The robot backs onto a dock at night and takes 5 A at 29 V through two contacts. Design the contact; we need 200 a year.

It sits in an acetal block 26 mm thick and 30 mm high, in a 7.9 mm bore right through it. The two bores are 60 mm apart. The dock's sprung pins have 4 mm tips and press with about 10 N, and the robot may park up to 7 mm off in any direction. The contact must be the first thing the pins meet. On the block's inner side a technician has to fit an M4 ring terminal with an ordinary screw, and that joint must not work loose if the plastic creeps. The bracket behind the block is open to 22 mm diameter round each bore. Expect floor cleaner, dust and a docking every night.

A pin 7 mm off with a 2 mm tip radius needs 9 mm of flat from the centre. The head is 21 mm across with a 0.5 mm chamfer, which leaves 10 mm, and it still fits the 30 mm high block. It stands 3 mm proud, so the pins meet metal first.

The contact is turned from free-cutting C360 brass bar, which conducts well and machines fast, then nickel plated against cleaner and wear. Head and stem are one piece, so the current crosses no joint between them.

The 8 mm stem presses into the 7.9 mm bore. It is 32 mm long and sticks out 6 mm behind the block. The M4 screw therefore clamps the ring terminal against brass alone, and creeping acetal cannot slacken it. The thread is 11 mm deep, and its drilled hole runs 3 mm further to give the tap room. A chamfer leads the stem in.

The model, in CadQuery:

```python
"""Charging contact."""

import cadquery as cq

CONTACT_BLOCK = (120, 30, 26)
CONTACT_HEAD = (21, 3)
CONTACT_STEM = (8, CONTACT_BLOCK[2] + 6)
CONTACT_TAP = 11

contact = (
    cq.Workplane("XY")
    .circle(CONTACT_HEAD[0] / 2)
    .extrude(CONTACT_HEAD[1])
    .faces("<Z")
    .workplane()
    .circle(CONTACT_STEM[0] / 2)
    .extrude(CONTACT_STEM[1])
    .faces("<Z or >Z")
    .edges()
    .chamfer(0.5)
    .faces("<Z")
    .workplane()
    .hole(4, CONTACT_TAP)  # M4
    .faces("<Z")
    .workplane()
    .hole(3.3, CONTACT_TAP + 3)
)

result = contact
```
